Two upright plates form a robot's right shoulder frame; this is the front one. Positions are from the shoulder pivot, "out" toward the arm and "up" along the frame. Seen from the front, out is to the left.
- Pivot pin: 25 mm, with six M4 screws on a 35 mm circle.
- A drive plate meets the lower edge, 225 mm down: M6 screws at 31 and 7 in and 27 out, 6 mm dowels at 43 and 19 in.
- On the inner face, a rail 20 mm wide and 200 mm long, centred 10 out, starts 230 down. Six M5 screws stand 30 apart from 210 down. It must lie true.
- A bridge: M6 screws 78 up, at 92, 80 and 62 in.
- A stop block: M8 screws at 36.7 in, 97.7 down and 22.8 in, 80.6 down.
- A cover outside: M4 screws from within at 12 in, 207 down and 34 in, 45 up. The rail's carriage passes over the lower one.
- A small outer strip: three M3 screws 77 up, at 16 and 2 in and 12 out.
- Gauge pin: 6 mm, at 20 out, 30 up.
- The pivot pulls up with 4.3 kN at most; the rail takes up to 200 N m.
- 5 a year.

Everything here hangs on the rail and the pivot keeping their places, so both are cut in one plate of 12 mm 6061, milled and painted with its seats masked.

The rail lies in a groove 3.5 mm deep and 20.15 mm wide. It is pushed against the outer flank before its screws are tightened, which sets it straight without a gauge. Under the groove 8.5 mm remain for the M5 threads.

The shank is 73 mm wide, and the head spreads inward to 100 mm from the pivot to reach the bridge. At the window beside the rail about 450 mm² are left: 4.3 kN gives a mean of 10 MPa. The rail's 200 N m arises because the push rod's pin stands 36 mm out from the screw and 10 mm nearer the plate: 193 N m lie in the plate's plane and add 26 MPa at the inward edge, and 54 N m bend it across its thickness and add 71 MPa. That makes 107 MPa, and 6061-T6 bears 240 MPa before it yields, so stiffness sets the thickness, not strength.

The foot is tapped and dowelled from below. The cover's screw heads sink 4.5 mm into the inner face, and the carriage clears them.

The carriage must clear the stop block too. With its M8 screws at the places given, the block's rounded corner would touch the line along which the carriage's side runs, and the screws have 0.5 mm of play, so the two could rub. Both holes therefore stand 2 mm further along their own line, away from the rail, at 37.9 in, 99.3 down and 24.1 in, 82.2 down. That opens a gap of 1.3 mm, of which the play can take 0.5. The block itself stays as it is. Its buffer still lands fully on the gimbal's tail, and as the holes' line runs along the face that it meets there, the arm stops at the same angle.

The part in CadQuery (millimetres):

```python
"""Shoulder front plate right.

The pivot is at the origin; in the finished part x points out, -y up, and the inner face lies at -z.
The plate is drawn with y up, and mirrored at the end.
"""

import cadquery as cq

CLEAR = {3: 3.4, 4: 4.5, 5: 5.5, 6: 6.6, 8: 9, 10: 11}
COUNTERBORE = {3: 6.5, 4: 8, 5: 10, 6: 11, 8: 15}
PLATE = 12
LEAD_IN = 0.5
DOWEL_DEPTH = 14
TRAVEL = {"A1": (-40, 50)}
BUFFER_OVERRUN = 1  # these axes meet a buffer so many degrees past their travel; at full thrust it gives about one more
BUFFER_HEIGHT = 10
MASTER_PIN = 6  # W1 to A2 are zeroed at 0 and A3 at 90 degrees by a gauge pin through a reamed hole in each link

RAIL_GROOVE = 3.5
RAIL_SIZE = 20
RAIL_FROM = -5
RAIL_LENGTH = 200
RAIL_HOLES = range(15, 166, 30)
FLANK_PLAY = 0.15  # the rail is screwed down against the +x flank of its groove, and has this room at the other
TIGHT = 0.02
PIVOT_SEAT = 25
SLANT_DRIVE_Z, SLANT_SCREW = -225, (10, 21)
SLANT_FOOT_BOLTS, SLANT_FOOT_DOWELS = (-31, -7, 27), (-43, -19)
BRIDGE_Z = 78
BRIDGE_BOLTS = (-92, -80, -62)
TAIL_UNDER = -14
HIGH_BUFFER_R = 90  # at 88 the stop block's corner would touch the line of the carriage's side
LIFT_STOP_BOLTS = [(-11, -9), (11, -9)]
LIFT_STOP_AT = cq.Location((0, 0, 0), (0, 0, 1), TRAVEL["A1"][1] + BUFFER_OVERRUN) * cq.Location(
    (-HIGH_BUFFER_R, TAIL_UNDER - BUFFER_HEIGHT, 0)
)
LIFT_MASTER = (20, 30)
STRIP_AT = (2, 75)
STRIP_BOLTS = [(-18, 2), (-4, 2), (10, 2)]
SLANT_COVER_BOLTS = [(-12, -207), (-34, 45)]
COVER_SINK = 4.5

# The outline; a third number rounds that corner.
toe = SLANT_FOOT_BOLTS[-1] + 6
outline = [
    (-100, 88, 4),
    (-100, 60, 10),
    (-50, -20, 20),
    (-50, SLANT_DRIVE_Z),
    (toe, SLANT_DRIVE_Z),
    (toe, SLANT_DRIVE_Z + 24, 4),
    (23, SLANT_DRIVE_Z + 36, 10),
    (23, -42, 8),
    (30, -34, 2),
    (30, 88, 3),
]
plate = (
    cq.Workplane("XY", origin=(0, 0, -PLATE / 2))
    .polyline([p[:2] for p in outline])
    .close()
    .extrude(PLATE)
)
for x, y, r in (p for p in outline if len(p) > 2):
    plate = plate.edges("|Z").edges(cq.selectors.NearestToPointSelector((x, y, 0))).fillet(r)

# Pivot seat, with a lead-in at both mouths
front = cq.Workplane("XY", origin=(0, 0, PLATE / 2))
plate = (
    plate.copyWorkplane(front)
    .pushPoints([(0, 0)])
    .hole(PIVOT_SEAT)
    .edges(cq.selectors.BoxSelector((-1, -1, -PLATE), (1, 1, PLATE)))
    .chamfer(LEAD_IN)
)

# Rail groove, along y in the inner face; its +x flank sets the rail in line
groove_start = SLANT_DRIVE_Z + RAIL_FROM - 5
groove = (
    cq.Workplane("XY", origin=(SLANT_SCREW[0] - RAIL_SIZE / 2 - FLANK_PLAY, groove_start, -PLATE / 2))
    .box(RAIL_SIZE + FLANK_PLAY, RAIL_LENGTH + 10, RAIL_GROOVE, centered=False)
    .edges("|Z")
    .fillet(4.5)
)

window = (
    cq.Workplane("XY", origin=(-23, -141, 0))
    .box(26, 58, 2 * PLATE)
    .edges("|Z")
    .fillet(10)
)

cover_sinks = (
    cq.Workplane("XY", origin=(0, 0, COVER_SINK - PLATE / 2))
    .pushPoints(SLANT_COVER_BOLTS)  # the carriage passes over the lower screw
    .circle(COUNTERBORE[4] / 2)
    .extrude(-PLATE)
)

plate = plate.cut(groove).cut(window).cut(cover_sinks)

# Holes through the plate
lift_stop_holes = [(LIFT_STOP_AT * cq.Location((x, y, 0))).toTuple()[0][:2] for x, y in LIFT_STOP_BOLTS]
plate = (
    plate.copyWorkplane(front)
    .polarArray(35 / 2, 0, 360, 6)
    .hole(4)
    .copyWorkplane(front)
    .pushPoints([(SLANT_SCREW[0], SLANT_DRIVE_Z + z) for z in RAIL_HOLES])
    .hole(5)
    .copyWorkplane(front)
    .pushPoints([(x, BRIDGE_Z) for x in BRIDGE_BOLTS])
    .hole(CLEAR[6])
    .copyWorkplane(front)
    .pushPoints(lift_stop_holes)
    .hole(CLEAR[8])
    .copyWorkplane(front)
    .pushPoints([(STRIP_AT[0] + x, STRIP_AT[1] + z) for x, z in STRIP_BOLTS])
    .hole(3)
    .copyWorkplane(front)
    .pushPoints([LIFT_MASTER])
    .hole(MASTER_PIN + TIGHT)
    .copyWorkplane(front)
    .pushPoints(SLANT_COVER_BOLTS)
    .hole(CLEAR[4])
)

# Bolts and dowels in the foot
foot = cq.Workplane("XZ", origin=(0, SLANT_DRIVE_Z, 0))
plate = (
    plate.copyWorkplane(foot)
    .pushPoints([(x, 0) for x in SLANT_FOOT_BOLTS])
    .hole(6, 18)
    .copyWorkplane(foot)
    .pushPoints([(x, 0) for x in SLANT_FOOT_DOWELS])
    .hole(6 + TIGHT, DOWEL_DEPTH)
)

result = plate.mirror("XZ")
```
